On a toy squirrel's chest sits a lamp that looks like an acorn; this part is its cap, which carries the lamp. Take the lamp's centre as datum, with the light axis pointing forward and 35 degrees down. In front goes a clear dome with a skirt of 23 mm, and behind that a round board, 22.4 mm across and 0.8 mm thick, with two 0.65 mm wires that must reach the body. Level behind the datum, the chest has a 13.2 mm square opening, split down the middle between two body halves. Its outer skin is about 13 mm back and its inner face 16.5 mm back. The dome may be pulled forward or sideways with 90 N, acting 5 mm ahead of the datum. Make 100,000 a year.

The chest splits through its opening, so the body halves can trap the cap without a screw. A level stem fills the square hole and ends in lugs, 2.2 mm high above and below, that catch behind the chest's inner face.

Sideways, 90 N acts about 18 mm from the chest: 1.6 N m. I make the stem an I section, with two flanges 13 mm wide and about 2 mm thick. They lie flat, so they are stiff in this direction, and the stress is about 15 MPa. A solid 13 mm stem would sink and cool slowly.

The cap is a half ball of 14.3 mm radius with a 1.5 mm wall. A ledge 4 mm inside the rim carries the board, and the dome is bonded in over it. The wires leave through a 2.6 mm hole beside the stem's web. It is moulded in ABS, parted along the stem, with one slide for the bowl.

The part in CadQuery (millimetres):

```python
"""Acorn cap."""

from math import asin, cos, degrees, radians, sin, sqrt, tan
import cadquery as cq

DRAFT = 0.6
PLAY = 0.1
SLIP = 0.05
LAMP_AT, LAMP_TILT, CAP, CAP_RIM = (-64.1, 52.5), 35, 14.3, 1.2
DOME = 11.4
LAMP_LEDGE = 4
CAP_WALL = 1.5
CHEST_SEAT = -47.6
STEM, STEM_WALL, STEM_LUG = 13, 2, 2.2  # the cap's square stem of I section, and the lugs at its end
WIRE = 0.65  # AWG 28, over its insulation
LEVEL = cq.Location((0, 0, 0), (0, 1, 0), 90 + LAMP_TILT) * cq.Location((0, 0, 0), (1, 0, 0), 90)  # the side view, in the cap


def polar(radius, angle):
    return radius * cos(radians(angle)), radius * sin(radians(angle))


def post(at, d, z0, z1, draft=DRAFT):
    wide = d / 2 + abs(z1 - z0) * tan(radians(draft))
    return cq.Solid.makeCone(d / 2, wide, abs(z1 - z0), cq.Vector(*at, z0), cq.Vector(0, 0, z1 - z0))


def block(x0, x1, y0, y1, z0, z1, place=cq.Location(), draft=DRAFT):
    grow = abs(z1 - z0) * tan(radians(draft))
    root = cq.Plane(((x0 + x1) / 2, (y0 + y1) / 2, z1), (1, 0, 0), (0, 0, z0 - z1))
    body = (
        cq.Workplane(root)
        .rect(abs(x1 - x0) + 2 * grow, abs(y1 - y0) + 2 * grow)
        .extrude(abs(z1 - z0), taper=draft)
    )
    return body.val().moved(place)


def wire_hole():
    """The lamp's wires leave the bowl through this hole, beside the stem's web."""
    return post((-(CAP - 0.5) * sin(radians(LAMP_TILT)), -STEM / 4), 4 * WIRE, 1.2 - CAP, -LAMP_LEDGE)


def make_cap():
    """Its axis is Z, toward the dome. The stem lies level, and the chest traps its lugs."""
    seat, skirt, half = CHEST_SEAT - LAMP_AT[0] + 2 * PLAY, DOME + 0.15, STEM / 2
    rim = -degrees(asin(CAP_RIM / (CAP - CAP_RIM)))  # where the rim's rounding meets the sphere
    cap = (
        cq.Workplane("XZ")
        .moveTo(0, -CAP)
        .threePointArc(polar(CAP, (rim - 90) / 2), polar(CAP, rim))
        .tangentArcPoint((sqrt((CAP - CAP_RIM) ** 2 - CAP_RIM**2), 0), relative=False)
        .lineTo(0, 0)
        .close()
        .revolve(360, (0, 0, 0), (0, 1, 0))
    )
    ring = (  # the ring that sets off the rim
        cq.Workplane("XZ")
        .moveTo(CAP * cos(radians(16)) + 0.25, -CAP * sin(radians(16)))
        .circle(0.5)
        .revolve(360, (0, 0, 0), (0, 1, 0))
    )
    cap = cap.cut(ring)
    for way in (-1, 1):
        cap = cap.union(block(CAP - 2, seat + STEM_WALL, 1 - half, half - 1, way * STEM_WALL / 3, 0, LEVEL))
        for up in (-1, 1):
            cap = cap.union(
                block(CAP - 4, seat + STEM_WALL, up * (half - STEM_WALL), up * (half - SLIP), way * half, 0, LEVEL)
            )
            cap = cap.union(
                block(seat, seat + STEM_LUG, up * (half - 1), up * (half + STEM_LUG), way * (half + PLAY), 0, LEVEL)
            )
    bowl = (
        cq.Workplane("XZ")
        .moveTo(0, CAP_WALL - CAP)
        .threePointArc(polar(CAP - CAP_WALL, -63.5), polar(CAP - CAP_WALL, -37))
        .lineTo(skirt - 1.2, -LAMP_LEDGE)
        .lineTo(skirt, -LAMP_LEDGE)
        .lineTo(skirt + 0.05, -0.4)
        .lineTo(skirt + 0.4, 0)
        .lineTo(0, 0)
        .close()
        .revolve(360, (0, 0, 0), (0, 1, 0))
    )
    return cap.cut(bowl).cut(wire_hole())


result = make_cap()
```
